This is the top of a sheet-metal guard that keeps fingers from a belt drive. Take the guard's front left corner as datum, x to the right and y to the rear. The guard is 71 mm wide; its left wall runs back to a plate at y = 98 mm, its right wall ends at y = 51 mm, and all walls are 1.5 mm thick. A roller of 42 mm diameter stands up through the roof's level, its axis at x = 46 mm and 8 mm below the roof's top, between y = 57 and 87 mm. The belt passes upward beside it at x = 68 mm. A 4 mm cable rises at x = 7, y = 94 mm. The machine works inside a fence whose gate stops it when opened. No load but a hand's push; 200 a year.

The roof should cover most of what the roller, belt and cable leave free. That gives an L-shaped plate, laser-cut from the same 1.5 mm DC01 as the walls, so that it can be welded to them without burning through.

The front part is the full 71 mm wide and 51 mm deep, ending where the right wall ends. This leaves 6 mm to the roller's end face.

Along the left wall a strip 24 mm wide runs on to y = 90 mm. The roller's rim comes no nearer than x = 25 mm, so the strip just clears it. The 8 mm left open at the rear lets the cable up with 2 mm at each side.

The roof does not guard the nip between belt and roller. This lies level with the roller's axis, only 8 mm below the roof's top, and is open from above, so a finger can be drawn in whenever the belt runs downward. The fence must keep hands away while the machine runs; the roof cannot stand in for it.

All corners have a 3 mm radius, since hands and the cable pass close by.

The model, in OpenSCAD:

```openscad
// Guard roof.

$fn = 96;

GUIDE_15_TOTAL = 28;
KICK_Y = 535;
SLIDE_T = 15;
SLIDE_BACK = KICK_Y - GUIDE_15_TOTAL;
SLIDE_FACE = SLIDE_BACK - SLIDE_T;
GUARD_X = [-295, -224];
GUARD_Y = 394;
GUARD_T = 1.5;
GUARD_SIDE = 51;
// the notch clears the roller and the belt beside it, the gap lets the cable up
ROOF_NOTCH_X = 24;
ROOF_GAP = 8;

module outline(points, r = 0) {
    offset(r = r) offset(r = -2 * r) offset(delta = r)
        polygon(points);
}

w = GUARD_X[1] - GUARD_X[0];
deep = SLIDE_FACE - GUARD_Y - ROOF_GAP;

module roof() {
    translate([0, 0, -GUARD_T])
        linear_extrude(GUARD_T)
            outline([
                [0, 0], [w, 0], [w, GUARD_SIDE],
                [ROOF_NOTCH_X, GUARD_SIDE], [ROOF_NOTCH_X, deep], [0, deep]
            ], 2 * GUARD_T);
}

roof();
```
